- Crowns a brace's knee housing: encloses the turning spring, clamps the cover below and holds a removable cap above.
- Heights are from the link's deck, radii from the knee axis. All outlines are three-cornered, with one corner down the shank.
- Cover below: flat top at 6.7 mm, 56.3 at the corners and 44.8 at the sides, with three 6.6 mm holes at radius 47, in line with the corners.
- The deck has 3.4 mm holes on the same centres, reached from beneath.
- Spring: 57.5 mm across, up to 16.7 mm high; it must not touch.
- Cap: sits at 19.2 mm, outline 37 at the corners and 29.5 at the sides. A lip, 32.9 at the corners and 25.4 at the sides, reaches 1.4 mm down into the ring's opening and centres it; it is broken at the clips. Its three clips, 6 mm wide, hook outward under edges at 13.2 mm height and radius 32.3, in the corners.
- The clips hold about 30 N together.
- 1,000 a year, in a colour that lasts.

I mould the ring in coloured ABS, so a scratch shows no other colour. With 30 N on the clips, strength is not the issue; room for the spring is.

The wall is 2 mm and rises in an arc from the 56 mm corners to the cap. The arc stays steep at first, which keeps the wall well away from the coils. A straight cone between the same edges would leave less room. The tightest place is under the cap's ledge, 0.6 mm above the spring's top coil.

Three 6 mm bosses run down through the cover's holes and end 0.2 mm above the deck. Tapping screws from beneath bite into their 2.3 mm pilot holes, so no screw shows and the screws pull against solid bosses. The bosses reach 6.5 mm below the rim, so that the rim bears on the cover first and the screws clamp it. At 6.7 mm, just the cover's height, they would land on the deck, and a cover moulded 0.1 mm low would be 0.1 mm loose; at 6.5 mm it is still clamped, with 0.1 mm left under the bosses. At the top, a 4 mm ledge carries the cap. Under it, in each corner, a short wall 8 mm wide ends at 13.2 mm and gives the 6 mm clip its edge.

The part in CadQuery (millimetres):

```python
"""Knee ring. The origin is on the knee axis, 24.3 below the link's deck; z points outward, to the cap."""

import math
import cadquery as cq

COVER_WALL = 2
RIB = 1.6
RIB_DRAFT = 0.6
PILOT = 2.3
PILOT_BOSS = 6
KNEE_CORNER = 270
DECK_Z = 24.3
COVER_TOP = 31
RING_TOP = 43.5
KNEE_RING = (56, 44.7)
KNEE_CAP = (37, 29.5)
RING_SLOPE = (20, 72)
RING_LEDGE = 4
RING_SCREW_R = 47
RING_PILOT_TOP = 37.1
CLIP_W = 6
CATCH_IN = 0.7
CATCH_Z = 37.5


def polar(radius, degrees):
    return cq.Vector(radius * math.cos(math.radians(degrees)), radius * math.sin(math.radians(degrees)), 0)


def tan(degrees):
    return math.tan(math.radians(degrees))


def trigon(tip, side, first, z=0, inset=0):
    """A three-cornered outline with bulging sides, at height z, drawn in by inset; first is the direction of one corner."""
    corner = 0.35 * tip
    near, rise = tip - corner, side - corner
    far = (near**2 - rise**2) / (2 * rise - near)
    half = math.degrees(math.asin(far * math.sin(math.radians(120)) / (far + rise)))

    def joint(angle, turn):
        return polar(near, angle) + polar(corner - inset, angle + turn)

    start = joint(first, -half)
    outline = cq.Workplane("XY", origin=(0, 0, z)).moveTo(start.x, start.y)
    for angle in (first, first + 120, first + 240):
        for middle, end in (
            (polar(tip - inset, angle), joint(angle, half)),
            (polar(side - inset, angle + 60), joint(angle + 120, -half)),
        ):
            outline = outline.threePointArc((middle.x, middle.y), (end.x, end.y))
    return outline.close()


def posts(d, root, tip):
    """Drafted bosses at the ring's screws, d across at their tips."""
    wide = d / 2 + abs(tip - root) * tan(RIB_DRAFT)
    post = cq.Solid.makeCone(wide, d / 2, abs(tip - root), cq.Vector(0, 0, root), cq.Vector(0, 0, tip - root))
    return (
        cq.Workplane("XY")
        .polarArray(RING_SCREW_R, KNEE_CORNER, 360, 3)
        .eachpoint(lambda loc: post.moved(loc), True)
    )


def core_pins(d, mouth, floor):
    """Blind moulded holes, d across at their mouths."""
    return posts(d - 2 * abs(floor - mouth) * tan(RIB_DRAFT), mouth, floor)


def ring_body(wall=0):
    """The ring rises in an arc from its outer outline to the cap's."""
    sections, (first, last) = [], [polar(1, a) for a in RING_SLOPE]
    for k in range(5):
        normal = polar(1, RING_SLOPE[0] + (RING_SLOPE[1] - RING_SLOPE[0]) * k / 4)
        across, up = (first.x - normal.x) / (first.x - last.x), (normal.y - first.y) / (last.y - first.y)
        sizes = [a + (b + 0.4 - a) * across for a, b in zip(KNEE_RING, KNEE_CAP)]
        z = COVER_TOP + (RING_TOP - COVER_TOP) * up - wall * normal.y
        sections.append(trigon(*sizes, KNEE_CORNER, z, wall * normal.x).val())
    return cq.Workplane(obj=cq.Solid.makeLoft(sections))


def catches():
    """Drafted ribs for the ring's three catches, with their sizes at the tip."""
    root = RING_TOP - COVER_WALL / 2 + 0.1
    height = root - CATCH_Z
    spread = 2 * height * tan(RIB_DRAFT)
    rib = (
        cq.Workplane("XY", origin=(RIB / 2, 0, root))
        .rect(RIB + spread, CLIP_W + 2 + spread)
        .extrude(height, taper=RIB_DRAFT)
        .rotate((0, 0, root), (1, 0, root), 180)
        .val()
    )
    return (
        cq.Workplane("XY")
        .polarArray(KNEE_CAP[0] - RING_LEDGE - CATCH_IN, KNEE_CORNER, 360, 3)
        .eachpoint(lambda loc: rib.moved(loc), True)
    )


def make_knee_ring():
    hollow = ring_body(COVER_WALL).cut(posts(PILOT_BOSS + 0.1, RING_TOP, DECK_Z))
    opening = trigon(*KNEE_CAP, KNEE_CORNER, RING_TOP, RING_LEDGE).extrude(-COVER_WALL - 1)
    return (
        ring_body()
        .cut(hollow)
        .union(posts(PILOT_BOSS, COVER_TOP, DECK_Z + 0.2))  # short of the deck, so that the rim clamps the cover
        .cut(core_pins(PILOT, DECK_Z, RING_PILOT_TOP))
        .cut(opening)
        .union(catches())
    )


result = make_knee_ring()
```
